Thirteen cables and an air tube, 4 to 12 mm thick and together 102 mm wide if laid side by side, enter a palletizing arm's pedestal through a connector and hang inside in a slack loop that twists as the arm swings. We need the part they are tied to, so that neither their weight nor a pull reaches the connector. It sits on the inner face of the steel connector plate, which closes a wall opening 200 wide and 180 high, centred on the connector. The connector's cut-out is 120 wide and 82 high. The cables run down in a plane 70 mm from the plate's inner face. Allow for a downward pull of 200 N while they are drawn in. The pedestal is dry but dusty; 120 are needed a year.

The ties need something to loop round, close to the cables and below the connector. A bow of 3 mm mild steel does that: one laser-cut strip with two bends, its feet welded to the plate.

It stands 55 mm off the plate, so the cables, 70 mm out, lie just in front of it. It is 120 mm wide outside and 114 inside, as wide as the connector's cut-out. Side by side the cables would take 102 of the 108 mm between the bends and leave too little room for ties, so they are tied in layers. The strip is 25 mm wide and fits between the cut-out's lower edge, 41 mm below centre, and the opening's edge at 90.

The pull acts along the strip's width, where it is stiff. Each leg sees 200 × 70/2 = 7,000 Nmm on a section of 3 × 25²/6 = 312 mm³, or 22 MPa. The inside bend radius equals the thickness. The ties bear on the strip's long cut edges, which are drawn sharp, so the blank is tumbled before bending to break them.

The part in CadQuery (millimetres):

```python
"""Cable strap. Its feet stand on the plate's inner face at z = 0, and +z points into the pedestal.
y is upright in place; y = 0 lies 70 below the connector's centre."""

import cadquery as cq

RELIEF_L = 120
RELIEF_W = 25
RELIEF_H = 55
RELIEF_T = 3


length = RELIEF_L
width = RELIEF_W
height = RELIEF_H
t = RELIEF_T
r = RELIEF_T

x, z = length / 2 - t, height - t
inside = (
    cq.Workplane("XY")
    .box(2 * x, width, z, centered=(True, True, False))
    .edges("|Y and >Z")
    .fillet(r)
)
bow = (
    cq.Workplane("XY")
    .box(length, width, height, centered=(True, True, False))
    .edges("|Y and >Z")
    .fillet(r + t)
    .cut(inside)
)

result = bow
```
